This is the upper half of a drone's round body, which closes over an internal frame and carries the battery lid. Datum: body centre at the arm axes, z up, front at −y.
- Meets the lower shell at z = 0, outside radius 166; that shell's locating lip stands 4 mm up, to radius 164.3.
- Is bonded over the upper half of six arm sockets, 60° apart with the first along +x, 46.8 mm in diameter from radius 222 to 228.5.
- Clears the frame: radius 148 up to z = 25.
- Lets two battery packs through, together 195 × 119 mm.
- Carries a foam ring, radius 129 to 137, at z = 58.
- Clears the lid's skirt, whose lower edge lies at z = 47.4 between radius 145 and 148.
- Centres the lid by the coaming: two ribs inside the skirt, at +x and −x, reach in to radius 141.3 from z = 52 up.
- Holds a 3 mm hinge pin along x at y = 153, z = 52; the lid's knuckles fill x = 3 to 7 on both sides.
- Holds a 6 mm spring catch along y at the front, z = 52.5.
- Rain; arm loads go to the frame. 120 a year.

The frame takes the arm loads, so this is a cover with accurate edges. Glass-filled nylon, injection moulded with a 1.5 mm wall, forms the shell, six half-round stubs and hinge lugs in one piece. The stubs run out to radius 227, over the sockets' seats, and blend into the body at 14 mm radius.

The top steps in at z = 47 to a coaming of radius 141, which rises to z = 58. This puts the foam ring 11 mm above the ledge where rain collects, inside the lid's skirt. The hatch is 256 mm across; the packs' corners reach radius 114.

Two lugs, 4 mm thick at the pin, start 7.3 mm from the centre and leave the knuckles 0.3 mm a side. One 1.5 mm wall would let the catch tilt, so a second wall stands about 8.5 mm behind the coaming. The holes for pin and catch are made after moulding, so the mould needs no side cores for them. Upright walls have draft.

CAD program (CadQuery, mm):

```python
"""Body shoulder."""

import math
import cadquery as cq


def tan(degrees):
    return math.tan(math.radians(degrees))


def pair_of(x, y):
    return [(x, y), (-x, -y)]


ARMS = 6
DRAFT = 1
CORNER_R, ROOT_R = 0.8, 0.4  # inside corners of the mouldings: between walls, and at the roots of ribs
BODY_R, BODY_WALL = 166, 1.5
SHOULDER_ARC, RIM = 70, 47
COAMING_R, COAMING_TOP, HATCH_R = 141, 58, 128
STUB_D, STUB_END, STUB_BLEND = 50, 227, 14
HINGE_Y, HINGE_Z, HINGE_PIN, KNUCKLE_R, KNUCKLE_T, KNUCKLE_IN, KNUCKLE_PLAY, KNUCKLE_FOOT = 153, 52, 3, 4, 4, 3, 0.3, 20
CATCH_Z = 52.5
CATCH_D = 6


def bore(diameter, depth, plane, offset=0):
    """A flat-bottomed hole down from a plane, as a tool to cut with."""
    return cq.Workplane(plane).workplane(offset=offset).circle(diameter / 2).extrude(-depth)


def with_stubs(barrel, inset):
    """Blends the six arm stubs into a body of revolution."""
    hull = barrel.rotate((0, 0, 0), (0, 0, 1), 180 / ARMS)
    stub = (
        cq.Workplane(cq.Plane((COAMING_R, 0, 0), (0, 0, -1), (1, 0, 0)))
        .circle(STUB_D / 2 - inset)
        .extrude(STUB_END - COAMING_R + inset)
    )
    for arm in range(ARMS):
        hull = hull.union(stub.rotate((0, 0, 0), (0, 0, 1), arm * 360 / ARMS))
    return hull.edges("%BSPLINE").fillet(STUB_BLEND + inset)


def shoulder_skin(inset=0):
    """The upper body with its coaming as a solid. It runs on below the parting."""
    ledge, top, wall = RIM - inset, COAMING_TOP - inset, COAMING_R - inset
    x = BODY_R - SHOULDER_ARC + math.sqrt((SHOULDER_ARC - inset) ** 2 - ledge ** 2)
    rim, foot, head = (x, ledge), (wall, ledge), (wall - (top - ledge) * tan(DRAFT), top)
    outline = (
        cq.Workplane("XY")
        .moveTo(x, -ledge)
        .threePointArc((BODY_R - inset, 0), rim)
        .lineTo(*foot)
        .lineTo(*head)
        .lineTo(0, top)
        .lineTo(0, -ledge)
        .close()
    )
    section = cq.Sketch().face(outline.val())
    for corner in [head, rim] if inset else [head]:  # outside, the rim stays crisp
        section = (
            section.reset()
            .vertices(cq.selectors.NearestToPointSelector((*corner, 0)))
            .fillet(CORNER_R + BODY_WALL - inset)
        )
    section = (
        section.reset()
        .vertices(cq.selectors.NearestToPointSelector((*foot, 0)))
        .fillet(CORNER_R + inset)
        .reset()
    )
    barrel = cq.Workplane("XZ").placeSketch(section).revolve(360, (0, 0, 0), (0, 1, 0))
    return with_stubs(barrel, inset)


HINGE = cq.Plane((0, HINGE_Y, HINGE_Z), (0, 1, 0), (1, 0, 0))
CATCH = cq.Plane((0, -COAMING_R, CATCH_Z), (1, 0, 0), (0, -1, 0))
KNUCKLE_OUT = KNUCKLE_IN + KNUCKLE_T + KNUCKLE_PLAY
drilled = True

# hinge lugs, drafted on all four sides
lugs = (
    cq.Workplane(HINGE)
    .moveTo(-KNUCKLE_R, 0)
    .lineTo(-KNUCKLE_R - 0.3, -KNUCKLE_FOOT)
    .lineTo(KNUCKLE_R + 0.5, -KNUCKLE_FOOT)
    .lineTo(KNUCKLE_R, 0)
    .threePointArc((0, KNUCKLE_R), (-KNUCKLE_R, 0))
    .close()
    .extrude(2 * KNUCKLE_OUT, both=True)
)
lug_sides = (
    cq.Sketch()
    .push([(x, HINGE_Z) for x, _ in pair_of(KNUCKLE_OUT + KNUCKLE_T / 2, 0)])
    .trapezoid(KNUCKLE_T + 2 * KNUCKLE_FOOT * tan(0.6 * DRAFT), 2 * KNUCKLE_FOOT, 90 - 0.6 * DRAFT)
    .reset()
)
lugs = lugs.intersect(cq.Workplane("XZ").placeSketch(lug_sides).extrude(-BODY_R))

above_parting = cq.Workplane("XY").box(
    3 * STUB_END, 3 * STUB_END, 2 * COAMING_TOP, centered=(True, True, False)
)
shoulder = (
    shoulder_skin()
    .intersect(above_parting)
    .union(lugs)
    .cut(shoulder_skin(BODY_WALL))
)
shoulder = (
    shoulder.edges(
        cq.selectors.BoxSelector(
            (-2 * KNUCKLE_OUT, HINGE_Y - 2 * KNUCKLE_R, HINGE_Z - KNUCKLE_FOOT - 2),
            (2 * KNUCKLE_OUT, HINGE_Y + 2 * KNUCKLE_R, RIM + 1),
            boundingbox=True,
        )
    )
    .filter(lambda edge: edge.Length() > 2 * KNUCKLE_T)
    .fillet(ROOT_R)  # both sides of each lug
)
shoulder = shoulder.cut(bore(2 * HATCH_R, 2 * BODY_WALL, cq.Plane.XY(), COAMING_TOP))

# second bearing wall of the catch
ceiling = COAMING_TOP - BODY_WALL
catch_wall = (
    cq.Workplane(cq.Plane((0, -HATCH_R - 2, ceiling), (1, 0, 0), (0, 0, -1)))
    .rect(2 * CATCH_D, 2)
    .extrude(COAMING_TOP - RIM - 1, taper=DRAFT)
)
shoulder = (
    shoulder.union(catch_wall)
    .edges(
        cq.selectors.BoxSelector(
            (-CATCH_D - 1, -HATCH_R - 4, ceiling - 0.5),
            (CATCH_D + 1, -HATCH_R, ceiling + 0.5),
            boundingbox=True,
        )
    )
    .fillet(ROOT_R)
)
if drilled:
    shoulder = shoulder.cut(bore(HINGE_PIN, 40, HINGE, 20))
    shoulder = shoulder.cut(bore(CATCH_D, 20, CATCH, 2))

result = shoulder
```
